Both ends of a rope hoist carry parts that need covering: a motor at one, mains electronics at the other. One shape has to serve both ends. Datum: the drum's axis and the frame's end face.

- Frame, with its sheet hoods: eight-sided, 302 mm long, 280 high, 55 mm corners. The cover slips over it by 18 mm.
- M4 threads 9 mm inboard of the end face: above and below, 80 mm before and behind the axis; at the rear, 60 mm above and below it.
- Contents: an 80 mm square motor reaching 168 mm out; a drive 50 × 160 mm, its middle 100 mm behind the axis, reaching 141 mm out, with wires to 173 mm.
- About 70 W leaves the hoist on average, without a fan.
- The arm's slewing axis is 345 mm in front of the drum's. Nothing may swing more than 650 mm from it.

It hangs 3 m up in a dusty hall. 400 a year.

At 400 a year a deep, light shell suits vacuum forming: one raised tool, no steel mould. The tool shapes the inside, which is the side that must fit. As the walls lean in, the cover loses 1 mm of its room over the hoods between the rim and the frame's end face. Formed sheet of this size varies by about 0.5 mm a side, so a tool with 1.3 mm at the rim, and only 0.3 mm at the end face, would give covers that jam before their holes line up. This one is 1 mm larger all round: it clears the hoods by 2.3 mm at the rim and 1.3 mm at the end face.

- **Material:** flame-retardant ABS, because mains parts lie inside; the wall is 2.4 mm.
- **Depth:** 200 mm inside, 182 of it beyond the frame, clears the wires.
- **Draft:** the walls lean in by about 3°, so the shell lifts off the tool. The end slopes in further, which helps the sheet stretch evenly and trims the swing to 560 mm.
- **Cooling:** eight upright slots, 5 mm wide, cross the rear wall; air enters low and leaves high. A 100 mm saw dips in through the wall, 6 mm deep, and runs along each. Left open, the slots would let the hall's dust in on the mains parts, so a flame-retardant filter mat, 150 × 120 mm and 10 mm thick, is glued inside over them; the drive leaves 21 mm of room. The glue goes only on the mat's border, which overlaps the slots by at least 8 mm. The mat costs little cooling, even when it clogs: at 15 K open slots would carry only about 5 W a cover, and the rest leaves through the walls, the hoods and the frame.

Top and bottom are alike, so the cover fits either end. Six screws hold it. Once they are in, soft flame-retardant foam cord is pressed into the gap left between the rim and the frame with its hoods, all the way round; left open, it would let dust in past the mat.

CAD program (build123d, mm):

```python
"""Hoist cover. The drum's axis is x = y = 0; x points to the slewing axis, y up.
z = 0 is the open rim, 18 inboard of the frame's end face, and z runs outward; COVER_START and COVER_SCREW_Z count from the hoist's middle."""

from build123d import *

CLEAR = {3: 3.4, 4: 4.5, 5: 5.5, 6: 6.6, 8: 9, 10: 11, 12: 13.5, 16: 18}
FRAME_X = 150
FRAME_Y = 138
COVER_START, COVER_T, COVER_SCREW_Z = 97, 2.4, 106
COVER_ROWS = [(0, -154.3, 154.3, 142.3, 56.6), (168, -145, 145, 133, 53.6), (200, -97, 127, 115, 42.6)]  # inside: z, rear, front, half height, corner; 1.3 clear of the hoods at the frame's end face
VENTS, VENT_W, VENT_RUN, VENT_SAW, VENT_DEPTH = range(40, 150, 14), 5, 92, 100, 6  # upright slots in the rear wall: air comes in below and leaves above, through a filter mat glued inside
NX = (-1, 0, 0)
PZ = (0, 0, 1)
DOWN = (Align.CENTER, Align.CENTER, Align.MAX)
CUT = Mode.SUBTRACT


def spot(x, y, z, out=PZ):
    """A place on a face, looking out of it: a screw stands there, a hole goes in there."""
    return Location(Plane((x, y, z), z_dir=out))


def outline(*corners):
    """A closed sketch through (x, y) or (x, y, corner radius)."""
    with BuildSketch() as sketch:
        with BuildLine():
            Polyline(*[c[:2] for c in corners], close=True)
        make_face()
        for x, y, r in (c for c in corners if len(c) > 2):
            fillet(sketch.vertices().sort_by_distance((x, y, 0))[0], r)
    face = sketch.face()
    return face if face.normal_at().Z > 0 else -face


def holes(d, depth, places):
    with Locations(*places):
        Cylinder(d / 2, depth, align=DOWN, mode=CUT)


COVER_SCREWS = [(x, side * FRAME_Y, (0, side, 0)) for side in (-1, 1) for x in (-80, 80)] + [(-FRAME_X, y, NX) for y in (-60, 60)]


def octagon(rear, front, half, cut, radius):
    return outline(*[(x, y, radius) for x, y in ((front, cut - half), (front, half - cut), (front - cut, half), (rear + cut, half), (rear, half - cut), (rear, cut - half), (rear + cut, -half), (front - cut, -half))])


def cover_sections(grow=0, rows=COVER_ROWS):
    """The cover's inside, or a skin this far outside it."""
    lift = [0] * (len(rows) - 2) + [0.45 * grow, grow]
    wide = [grow] * (len(rows) - 1) + [0.55 * grow]
    return [Pos(0, 0, z + up) * octagon(rear - w, front + w, half + w, cut + w * 0.586, 8 + w) for (z, rear, front, half, cut), up, w in zip(rows, lift, wide)]


COVER_GAP = COVER_ROWS[0][3] - FRAME_Y + COVER_T - 0.28
COVER_SPOTS = [spot(x, y, COVER_SCREW_Z - COVER_START, out) * Pos(0, 0, COVER_GAP) for x, y, out in COVER_SCREWS]
COVER_LEAN = (COVER_ROWS[1][1] - COVER_ROWS[0][1]) / COVER_ROWS[1][0]
VENT_POINTS = [(COVER_ROWS[0][1] + COVER_LEAN * z - COVER_T + VENT_DEPTH - VENT_SAW / 2, z) for z in VENTS]

with BuildPart() as part:
    loft(cover_sections(COVER_T), ruled=True)
    loft(cover_sections(), ruled=True, mode=CUT)
    holes(CLEAR[4], 8, [p * Pos(0, 0, 2) for p in COVER_SPOTS])
    for x, z in VENT_POINTS:
        with BuildSketch(Plane.XY.offset(z)):
            with Locations((x, 0)):
                SlotCenterToCenter(VENT_RUN, VENT_SAW, rotation=90)
        extrude(amount=VENT_W, mode=CUT)

result = part.part
```
